Steel stays inside the polypropylene shells of a powered leg brace carry the actuator's force. This part passes that force from a stay into the wall at a screw.

Requirements:
- Wall 5 mm thick, with a 14 mm hole; the stay lies against its inner face.
- The stay has an M5 thread on the hole's axis, for a countersunk screw from outside.
- Peak load at the worst place: about 650 N along the wall and 770 N square to it.
- Polypropylene creeps, so the screw must stay tight however the wall settles.
- Nothing sharp or proud outside, where clothing rubs.
- 15 a year, worn indoors against a warm leg.

Because the wall creeps, the screw must clamp metal on metal. Tightening should squeeze the plastic a little, then the spigot stands on the stay and the screw's tension no longer depends on the wall. A spigot 0.1 mm shorter than the wall would miss this: squeezing polypropylene by 0.1 mm, or 2%, takes about 20 MPa, which is 6.7 kN over the flange's 337 mm². A stainless M5 screw gives about 4.5 kN, so it would pull on the plastic alone and slacken as that creeps. The spigot is therefore only 0.03 mm shorter than the wall, 4.97 mm in a true 5 mm; that squeeze takes about 2.6 kN and leaves 1.9 kN to clamp the spigot on the stay. No such wall is true to 0.03 mm, so measure it at each hole first, and only then turn that spigot to length: one already cut to 4.97 mm would be too short for a thicker wall.

The spigot fills the 14 mm hole. Its end has a 0.4 mm chamfer, so at peak 650 N on 14 × 4.57 mm bears on the plastic with 10.2 MPa. A 25 mm flange spreads the pull: 770 N over the ring outside the hole, 337 mm², is 2.3 MPa.

The flange is 2 mm thick with a 1.5 mm chamfer, and the countersink runs on into the spigot, so the screw head sits flush. I turn it from 7075 aluminium, which is strong enough under the screw head and light.

The model, in OpenSCAD:

```openscad
// Stay bush.

$fn = 96;

WALL = 5;
STAY_HUB = 14;
STAY_FLANGE = [25, 2];
STAY_NIP = 0.03;  // the spigot is this much shorter than the wall, as measured at its hole
PLAY = 0.04;

STAY_BUSH_HOLE = [5.3, 11.2];

HUB_CHAMFER = 0.4;
FLANGE_CHAMFER = 1.5;

// The corners down a countersunk hole.
function countersunk(hole, sink, top, bottom) =
    [[sink / 2, top], [hole / 2, top - (sink - hole) / 2], [hole / 2, bottom]];

// The half section of a turned piece.
module half_section() {
    hub_r = (STAY_HUB - PLAY) / 2;
    flange_r = STAY_FLANGE[0] / 2;
    top = STAY_FLANGE[1];
    bottom = STAY_NIP - WALL;

    polygon(concat(
        [
            [hub_r - HUB_CHAMFER, bottom],
            [hub_r, bottom + HUB_CHAMFER],
            [hub_r, 0],
            [flange_r, 0],
            [flange_r, top - FLANGE_CHAMFER],
            [flange_r - FLANGE_CHAMFER, top]
        ],
        countersunk(STAY_BUSH_HOLE[0], STAY_BUSH_HOLE[1], top, bottom)
    ));
}

rotate_extrude() half_section();
```
